A small walking robot carries its cell on the outside of one side rail, and its switch parts sit in front of the cell. We need the holder between them.

Heights are below the crank's axis.
- Cell: a soft pouch 5 mm thick, 20 high and 15 long including its protection board, with long edges rounded to 1.5 mm. It may swell a little. It slides in and out from one end with its leads on, and a patch of tape keeps it there.
- Behind: a flat bracket face 13.7 mm wide, notched for leads, from 5.1 to 17.1 mm, to which the holder is cemented.
- In front: a flat switch plate 18 mm wide, from 10.5 to 21.5 mm, is cemented on.
- Above: the crank's wire end turns at height 0, with a radius of 0.55 mm. Beside it the cell's two leads, 1.2 mm thick, cross from behind the holder to a plug in front.
- The robot's width is tight, so keep it shallow. 100 a year.

The cell needs protection on its broad faces and long edges, and open ends to slide through. A plain PVC strip, 18 mm wide and 1 mm thick, curled warm round a mandrel does this without a mould.

Inside it is 5.6 mm deep, which gives the 5 mm pouch 0.6 mm to swell in the middle of its face, where it swells most. At its upper front edge only 0.2 mm is left. Outside it is 7.6 mm deep and 25.5 high. Set 1.7 mm below the crank's axis, it clears the turning wire by 1.15 mm.

The back is flat for the bracket and the front is flat for the switch plate. The lower corners have an inside radius of 2.2 mm. At the top the front rolls over in a 6.4 mm radius to a shoulder sloping at 30°, which makes room for the cell's leads on their way over the top.

The strip's two ends meet in front, 9.5 mm above the underside, with a gap of 0.4 mm. There the switch plate covers the seam, and its cement closes the ring.

CAD program (build123d, mm):

```python
"""Battery holder. A strip curled round the cell, its back on z = 0 and its underside on y = 0. The switch plate closes the seam."""

import math
from build123d import *

SHEET = 1  # white rigid PVC
FOLD_R = 1  # inside radius of a warm fold
HOLDER_L = 18
HOLDER_H = 25.5
HOLDER_D = 7.6
SHOULDER_ANGLE, SHOULDER_R, CURL_R = 30, 6.4, 2.2
SEAM_Z, SEAM_GAP = 9.5, 0.4  # above the holder's underside


def sin(degrees):
    return math.sin(math.radians(degrees))


def cos(degrees):
    return math.cos(math.radians(degrees))


def nearest(shapes, *points):
    return [shapes.sort_by_distance(point)[0] for point in points]


HOLDER_PEAK = HOLDER_H + (FOLD_R + SHEET) * ((1 + sin(SHOULDER_ANGLE)) / cos(SHOULDER_ANGLE) - 1)
HOLDER_CORNERS = [
    (0, HOLDER_D, CURL_R + SHEET),
    (0, 0, CURL_R + SHEET),
    (HOLDER_PEAK, 0, FOLD_R + SHEET),
    (HOLDER_PEAK - HOLDER_D * sin(SHOULDER_ANGLE) / cos(SHOULDER_ANGLE), HOLDER_D, SHOULDER_R + SHEET),
]

with BuildPart() as holder:
    with BuildSketch(Plane.YZ) as section:
        Polygon(*[corner[:2] for corner in HOLDER_CORNERS], align=None)
        for height, depth, radius in HOLDER_CORNERS:
            fillet(nearest(section.vertices(), (height, depth, 0)), radius)
        offset(amount=-SHEET, mode=Mode.SUBTRACT)
        with Locations((SEAM_Z, HOLDER_D)):
            Rectangle(SEAM_GAP, 3 * SHEET, mode=Mode.SUBTRACT)
    extrude(amount=HOLDER_L / 2, both=True)

result = holder.part
```
